Staff must tell one vehicle of a fleet from another, so each end shows its number, in up to five figures 35 mm high. Design the piece that carries them.

It sits on a black plastic wall whose outside is an arc of 653 mm radius, leaning back by 2.5°. Measured from the place for its centre, the wall is free for 44 mm upward, 70 mm downward and 100 mm to either side. The wall has one pilot hole of 2.4 mm, 23 mm above that centre.

The piece is wiped with ordinary cleaners and brushed by passing sleeves, so no edge may stand off or cut. A number must stay put if the adhesive lets go. Two per vehicle make 2,000 a year.

Five figures 35 mm high take about 130 mm, so the plate is 160 × 62 mm. That leaves a margin at both ends and a strip at the top for one screw.

I take 5052 sheet, 1.21 mm thick. It is laser cut, then rolled to 655 mm on the outside, so its back, at 653.8 mm, follows the wall to within 0.02 mm as drawn and adhesive can hold it all over. A flat plate this long would stand off by 80² / (2 × 653) = 4.9 mm at its ends.

The screw goes through a 3.4 mm hole, 23 mm above the centre, and keeps the plate on the vehicle if the bond fails. The upper corners are rounded to 22 mm and the lower ones to 4 mm. Tumbling takes the burr off the edges before the plate is painted.

The part in OpenSCAD (millimetres):

```openscad
// Number plate. Rolled to the panel's curve; it carries the unit's number in the fleet.
//
// The origin is the middle of its outer face; y runs up the wall and z outward.

$fn = 96;

END_R = 660;  // radius of the vehicle's end at the height HEM
HEM = 28;
DRAFT = 2.5;
LEAN = tan(DRAFT);
NUMBER_PLATE = [160, 62, 1.21];
NUMBER_CORNERS = [4, 22];
NUMBER_Z = 182;
NUMBER_SCREW = [0, 23];
CLEAR = 3.4;

function end_radius(z, wall = 0) = END_R - wall - (z - HEM) * LEAN;

NUMBER_R = round(end_radius(NUMBER_Z)) + 2;

length = NUMBER_PLATE[0];
high = NUMBER_PLATE[1];
t = NUMBER_PLATE[2];

ARC = 8;  // degrees to each side of the middle, a little past the plate's ends
STEP = 0.25;

function arc(r, from, to, step) =
    [for (a = [from : step : to]) [r * sin(a), r * cos(a) - NUMBER_R]];

module number_plate_outline(half) {
    below = NUMBER_CORNERS[0];
    above = NUMBER_CORNERS[1];
    hull()
        for (side = [-1, 1]) {
            translate([side * (half - above), high / 2 - above]) circle(above);
            translate([side * (half - below), below - high / 2]) circle(below);
        }
}

module rolled_sheet() {
    rotate([90, 0, 0])
        linear_extrude(2 * high, center = true)
            polygon(concat(
                arc(NUMBER_R, -ARC, ARC, STEP),
                arc(NUMBER_R - t, ARC, -ARC, -STEP)
            ));
}

difference() {
    intersection() {
        rolled_sheet();
        linear_extrude(20, center = true)
            number_plate_outline(NUMBER_R * sin(length / 2 / NUMBER_R * 180 / PI));
    }
    translate([NUMBER_SCREW[0], NUMBER_SCREW[1], -2 * t])
        cylinder(d = CLEAR, h = 3 * t);
}
```
